- Swinging arm and gear case of a robot's right drive wheel. It shares the load between that wheel and a castor. Datum: the wheel's axle, at the motor's mounting face; x toward the motor, y up, depth outward.
- Pivot at (−210, −25): a 35 mm shaft in two flanged bushes, 39 outside and 24 long, one from each face. Load up to 4.5 kN.
- A flat steel castor arm bears on top at y 40, x −248 to −158.
- Motor at x 136.75: spigot 70, four M6 on a 90 circle.
- Gears in grease, 13 to 48 deep: tip diameters 110 at x 0, 112 at x 65.25, 35 at the motor. The middle shaft's inner bearing is 32 x 9.
- A flat cover closes the case at depth 50 and carries the wheel, with up to 2 kN.
- Peak wheel torque 100 N m.
- 150 a year.

Gear centres, pivot and castor seat must keep their distances, so I mill case and arm from one block of 6061-T6. A casting would need a pattern and the same boring afterwards.

Strength doesn't set the size. At the pivot 2 kN x 210 mm makes 420 N m, and the section there, 96 high and 50 thick less the bush's bore, sees about 10 MPa. The gears and seats set it. The gear room is 116 across, 2 mm clear of the largest gear, with 6 mm of wall above and below. A 12 mm floor holds the bearing's seat and the motor's spigot.

Two 44 mm holes lighten the arm between case and pivot. Seven M6 threads and two dowels take the cover, so its bearing seats line up with the case. The castor arm gets four M8 threads, 20 deep, and two dowels of its own.

CAD program (FreeCAD, mm):

```python
"""Right rocker."""

import math

import FreeCAD as App
import Part
from FreeCAD import Vector

CASTOR_H = 130
WHEEL_D = 180
AXLE_Z = WHEEL_D / 2
FAST_M = 1
FAST_TEETH = (33, 110)
SLOW_M = 1.5
SLOW_TEETH = (15, 72)
LAY_X = SLOW_M * sum(SLOW_TEETH) / 2
MOTOR_X = LAY_X + FAST_M * sum(FAST_TEETH) / 2
PIVOT_X = -210
PIVOT_Z = 65
CASE_IN = 178
CASE_W = 50
CASE_FLOOR = 12
CASE_H = 64
CASE_END = 179
CASE_MID = CASE_IN + CASE_W / 2
LID_SCREWS = [(x, s * y) for x, y in ((-52, 52), (33, 57), (122, 52)) for s in (1, -1)] + [(169, 0)]
LID_DOWELS = [(-57, 30), (150, -40)]
MOTOR_PCD = 90
MOTOR_SPIGOT = 70
ARM_X = (-248, -158)
ARM_THREAD = 20
ARM_SCREWS, ARM_DOWELS = [(x, CASE_MID + y) for x in (-236, -172) for y in (-13, 13)], [(x, CASE_MID) for x in (-220, -188)]
PITCH = {3: 0.5, 4: 0.7, 5: 0.8, 6: 1, 8: 1.25}
LEAD_IN = 0.5
UNDERSIDE = App.Placement(Vector(0, 0, 0), App.Rotation(Vector(1, 0, 0), 180))


def outline(points):
    """A polygon; the third number rounds that corner."""
    corners = [Vector(x, y, 0) for x, y, r in points]
    arcs = []
    for i, corner in enumerate(corners):
        r = points[i][2]
        back = (corners[i - 1] - corner).normalize()
        ahead = (corners[(i + 1) % len(corners)] - corner).normalize()
        half = back.getAngle(ahead) / 2
        inward = (back + ahead).normalize()
        reach = r / math.tan(half)
        arcs.append((corner + back * reach, corner + inward * (r / math.sin(half) - r), corner + ahead * reach))
    edges = []
    for i, arc in enumerate(arcs):
        edges.append(Part.LineSegment(arcs[i - 1][2], arc[0]).toShape())
        edges.append(Part.Arc(*arc).toShape())
    return Part.Face(Part.Wire(edges))


def mirrored(half):
    """An outline from its upper half."""
    return half + [(p[0], -p[1], *p[2:]) for p in reversed(half)]


def circle_of(diameter, count, start=0):
    return [(diameter / 2 * math.cos(a), diameter / 2 * math.sin(a)) for a in (math.radians(start + 360 * k / count) for k in range(count))]


def moved(points, x, y):
    return [(x + p[0], y + p[1]) for p in points]


def spun(section):
    """A solid of revolution about Z from its half section (radius, z)."""
    points = [Vector(r, 0, z) for r, z in section]
    face = Part.Face(Part.makePolygon(points + points[:1]))
    return face.revolve(Vector(0, 0, 0), Vector(0, 0, 1), 360)


def cut(shape, tool, points, plane):
    """Sinks a tool that points to -z at the points of a plane."""
    places = [plane * App.Placement(Vector(x, y, 0), App.Rotation()) for x, y in points]
    return shape.cut([tool.transformed(place.toMatrix()) for place in places])


def bore(d, depth):
    return spun([(0, 0), (d / 2, 0), (d / 2, -depth), (0, -depth)])


def seat(d, depth):
    """A bore with a lead-in."""
    return spun([(0, 0), (d / 2 + LEAD_IN, 0), (d / 2, -LEAD_IN), (d / 2, -depth), (0, -depth)])


def drilled(d, depth):
    return spun([(0, 0), (d / 2, 0), (d / 2, -depth), (0, -depth - 0.3 * d)])


def tapped(d, depth):
    """A blind thread, its core drilled three pitches deeper."""
    core, deep = (d - PITCH[d]) / 2, depth + 3 * PITCH[d]
    return spun([(0, 0), (d / 2, 0), (d / 2, -depth), (core, -depth), (core, -deep), (0, -deep - 0.6 * core)])


CASE_OUTLINE = [(CASE_END, 44, 8), (135, CASE_H, 20), (-CASE_H, CASE_H, 12)]
MOTOR_SCREWS = moved(circle_of(MOTOR_PCD, 4, 45), MOTOR_X, 0)
LAY_BEARING, LAY_W, LAY_RELIEF = 32, 9, 26  # H7 seat of a 6002: its outer ring slides
BUSH_SEAT = 39
PINION_HOLE = 38
SPIGOT_DEEP = 3.5
DOWEL_DEEP = (12, 8)
CASE_THREAD = 15
GEAR_ROOM = [(0, 116), (LAY_X, 116), (MOTOR_X, 44)]  # x, diameter
ARM_SEAT, PIVOT_DROP, ROCKER_HOLE, ROCKER_HOLES = CASTOR_H - AXLE_Z, PIVOT_Z - AXLE_Z, 44, [(-95, -10), (-150, -10)]  # heights are over the axle
ROCKER_NOSE = [(-100, ARM_SEAT, 20), (ARM_X[0], ARM_SEAT, 3), (ARM_X[0], PIVOT_DROP - 29, 30), (-50, -CASE_H, 100)]


def rocker_outline(up):
    """Gear case, and the nose that carries the castor arm; `up` is 1 for the right unit and -1 for the left."""
    corners = CASE_OUTLINE + ROCKER_NOSE + mirrored(CASE_OUTLINE)[4:]
    return outline([(x, up * y, r) for x, y, r in corners][::up])


def neck(x1, r1, x2, r2, r):
    """Start, lowest point and end of the arc that rounds the upper corner between two circles."""
    d = x2 - x1
    along = (d ** 2 + (r1 + r) ** 2 - (r2 + r) ** 2) / (2 * d)
    centre = Vector(x1 + along, math.sqrt((r1 + r) ** 2 - along ** 2), 0)
    c1, c2 = Vector(x1, 0, 0), Vector(x2, 0, 0)
    return [c1 + (centre - c1) * (r1 / (r1 + r)), centre - Vector(0, r, 0), c2 + (centre - c2) * (r2 / (r2 + r))]


def gear_room():
    (x1, d1), (x2, d2), (x3, d3) = GEAR_ROOM
    upper = neck(x1, d1 / 2, x2, d2 / 2, 3) + [Vector(x2, d2 / 2, 0)] + neck(x2, d2 / 2, x3, d3 / 2, 3)
    lower = [Vector(p.x, -p.y, 0) for p in reversed(upper)]
    points = upper + [Vector(x3 + d3 / 2, 0, 0)] + lower + [Vector(x1 - d1 / 2, 0, 0)]
    arcs = [Part.Arc(points[k], points[k + 1], points[(k + 2) % len(points)]).toShape() for k in range(0, len(points), 2)]
    return Part.Face(Part.Wire(arcs))


up = 1

top = App.Placement(Vector(0, 0, CASE_W), App.Rotation())
floor = App.Placement(Vector(0, 0, CASE_FLOOR), App.Rotation())
seat_of_arm = App.Placement(Vector(0, up * ARM_SEAT, -CASE_IN), App.Rotation(Vector(1, 0, 0), -90 * up))

case = rocker_outline(up).extrude(Vector(0, 0, CASE_W))
case = case.cut(gear_room().translated(Vector(0, 0, CASE_FLOOR)).extrude(Vector(0, 0, CASE_W)))
case = cut(case, seat(LAY_BEARING, LAY_W), [(LAY_X, 0)], floor)
case = cut(case, bore(LAY_RELIEF, LAY_W + 1), [(LAY_X, 0)], floor)
case = cut(case, bore(PINION_HOLE, CASE_FLOOR), [(MOTOR_X, 0)], floor)
case = cut(case, seat(MOTOR_SPIGOT, SPIGOT_DEEP), [(MOTOR_X, 0)], UNDERSIDE)
case = cut(case, bore(6, CASE_FLOOR), MOTOR_SCREWS[1:3], UNDERSIDE)
case = cut(case, tapped(6, CASE_THREAD), MOTOR_SCREWS[::3], UNDERSIDE)
for face, way in ((top, up), (UNDERSIDE, -up)):
    case = cut(case, seat(BUSH_SEAT, CASE_W / 2), [(PIVOT_X, way * PIVOT_DROP)], face)
case = cut(case, bore(ROCKER_HOLE, CASE_W), [(x, up * y) for x, y in ROCKER_HOLES], top)
case = cut(case, tapped(6, CASE_THREAD), LID_SCREWS, top)
case = cut(case, drilled(6, DOWEL_DEEP[0]), LID_DOWELS, top)
case = cut(case, tapped(8, ARM_THREAD), [(x, -up * y) for x, y in ARM_SCREWS], seat_of_arm)
case = cut(case, drilled(6, DOWEL_DEEP[0]), [(x, -up * y) for x, y in ARM_DOWELS], seat_of_arm)

result = case.removeSplitter()
Part.show(result)
```
